A prosthetic thumb swings by hand through 58° about an upright axis, and its motor lead, 2.2 mm across, leaves along that same axis. This piece is the upper pivot. The thumb's steel barrel has a 4.04 mm bore and ends 0.2 mm under an aluminium lug; the lug has a 4 mm hole, 4 mm deep, which ends at a shoulder with a 3.5 mm opening. It can only be put in from below, up through the barrel, whose lower pivot ends 11.5 mm under the lug; the lead enters between the two and needs at least 6 mm there. The pivot bears up to 130 N sideways, in the barrel, and 200 are needed a year.

The pin has to be a bearing and a cable way at once, so it is a tube. Phosphor bronze runs well in the steel barrel, and is turned from bar.

The outside is 3.98 mm, which slides through the barrel and into the lug, where it is bonded against the shoulder. The bore is 2.6 mm, so the lead has 0.4 mm to spare and only twists. Both its ends have 0.3 mm chamfers.

The length is 8.5 mm: 4 mm in the lug and 4.3 mm in the barrel, which leaves 7 mm below it for the lead. With 130 N acting about 2.4 mm under the lug, the 0.69 mm wall is bent to some 60 MPa. The pressure in the barrel is about 130 / (4 × 4.1) = 8 MPa.

The model, in OpenSCAD:

```openscad
// Hollow pin. It is pushed up through the barrel, to a shoulder in the upper lug. The lead only twists in it.

$fn = 96;

LEAD_IN = 0.3;
JOURNAL_PLAY = 0.02;  // of what slides home and is set with retaining compound
SWIVEL_PIN_D = 4;
HOLLOW_PIN_Z = [70.5, 79];
HOLLOW_PIN_BORE = 2.6;
edge = 0.15;

// The half section (radius, z) of the pin.
module hollow_pin_section() {
    r = (SWIVEL_PIN_D - JOURNAL_PLAY) / 2;
    inside = HOLLOW_PIN_BORE / 2;
    length = HOLLOW_PIN_Z[1] - HOLLOW_PIN_Z[0];

    polygon([
        [inside + LEAD_IN, 0],
        [r - edge, 0],
        [r, edge],
        [r, length - edge],
        [r - edge, length],
        [inside + LEAD_IN, length],
        [inside, length - LEAD_IN],
        [inside, LEAD_IN]
    ]);
}

rotate_extrude() hollow_pin_section();
```
